At the end of each quadcopter arm a white LED makes the aircraft easier to see. Its cover must pass the light and hold the LED's board, 12 × 19.3 × 1.2 mm. It sits in the end of a clamp that closes from above and below. The clamp's end opening is a teardrop, blunt edge up, 12.2 mm wide and 27 mm tall, through a lip 1.4 mm thick. Behind the lip is a chamber 14 mm wide, 29 mm tall and 3.6 mm deep. The cover goes in before the clamp shuts, and should need no fixing of its own. It gets knocks, sun and dust. 4,000 are needed a year.

Since the clamp closes round the cover, the clamp's lip can be the fixing. The lens has a groove 1.8 mm wide down each side, which takes the 1.4 mm lip with a little play. Behind the lip lies a flange 13.6 mm wide, so it overlaps the 12.2 mm opening by 0.7 mm on each side and cannot come out.

I mould it in clear PC, which stands knocks. Plain PC yellows and grows brittle in the sun, so the grade must be a UV-stabilised one. The grooves are undercuts, formed by two slides that draw sideways; flange and neck are cut off level at top and bottom so that the slides come away.

Outside, the lens swells to about 20 × 22 mm and covers most of the opening, then rounds off 8.3 mm from its back. A drafted pocket, 6.3 mm deep, makes room for the LED and leaves 2 mm at the front. The board is glued over the pocket.

CAD program (build123d, mm):

```python
"""Lamp lens, lying on its back: +y is up on the aircraft, and +z points out of the clamp."""

from math import radians, sqrt, tan
from build123d import *

DRAFT = 0.75
ARM_NOSE, ARM_DEPTH, ARM_TAIL = 7.5, 30, 2.5
CLAMP_W = 28
RIM_INSET = 1.4
LAMP_INSET = 0.5
LENS_PLAY = 0.2
LENS_FLANGE, LENS_NECK, LENS_FACE = 1.2, 3, 8.3
LENS_OUTLINE = [(10, 4.8), (9.5, -6), (6.5, -17.5)]  # one half
NECK_TOP, NECK_END = 3.8, -16
LAMP_ROOM = [(4.1, 2.3), (4.4, -6), (2, -14.5)]  # one half


def halved(points):
    """The whole outline from its half at +x, anticlockwise."""
    return [*reversed(points), *((-x, y) for x, y in points)]


def teardrop(grow=0, nose=ARM_NOSE, depth=ARM_DEPTH, tail=ARM_TAIL):
    """A round nose about the origin, two flank arcs and a round tail toward -y."""
    drop = depth - nose - tail
    flank = (nose**2 + drop**2 - tail**2) / (2 * (nose - tail))
    nose, tail, lean = nose + grow, tail + grow, drop / (flank - tail)
    x, y = tail * sqrt(1 - lean**2), -drop - tail * lean
    with BuildSketch() as section:
        with BuildLine():
            ThreePointArc((nose, 0), (0, nose), (-nose, 0))
            TangentArc((-nose, 0), (-x, y), tangent=(0, -1))
            ThreePointArc((-x, y), (0, -drop - tail), (x, y))
            TangentArc((nose, 0), (x, y), tangent=(0, -1))
        make_face()
    return section.sketch


def rounded(points, radius):
    with BuildSketch() as outline:
        Polygon(*points, align=None)
        fillet(outline.vertices(), radius)
    return outline.sketch


def drafted(outline, start, end, angle=DRAFT):
    """The outline carried from one height to another, narrowing by the draft."""
    narrow = Face(outline.face().outer_wire().offset_2d(-abs(end - start) * tan(radians(angle)), Kind.INTERSECTION))
    with BuildPart() as part:
        loft([Pos(0, 0, start) * outline.face(), Pos(0, 0, end) * narrow], ruled=True)
    return part.part


def lens_band(inset):
    with BuildSketch() as band:
        add(teardrop(-inset))
        with Locations((0, (NECK_TOP + NECK_END) / 2)):
            Rectangle(CLAMP_W, NECK_TOP - NECK_END, mode=Mode.INTERSECT)
    return band.sketch


def lens_room():
    return drafted(rounded(halved(LAMP_ROOM), 1), 0, LENS_FACE - 2)


with BuildPart() as lens:
    for rise, wide, tall in ((0, 1, 1), (0.35, 0.92, 0.99), (0.7, 0.72, 0.96), (1, 0.52, 0.91)):
        with BuildSketch(Plane.XY.offset(LENS_NECK + rise * (LENS_FACE - LENS_NECK))):
            middle = LENS_OUTLINE[1][1]
            half = [(x * wide, middle + (y - middle) * tall) for x, y in LENS_OUTLINE]
            add(rounded(halved(half), 2.5 * wide))
    loft()
    extrude(lens_band(RIM_INSET + LENS_PLAY), amount=LENS_NECK)
    extrude(lens_band(LAMP_INSET + LENS_PLAY), amount=LENS_FLANGE)
    add(lens_room(), mode=Mode.SUBTRACT)

result = lens.part
```
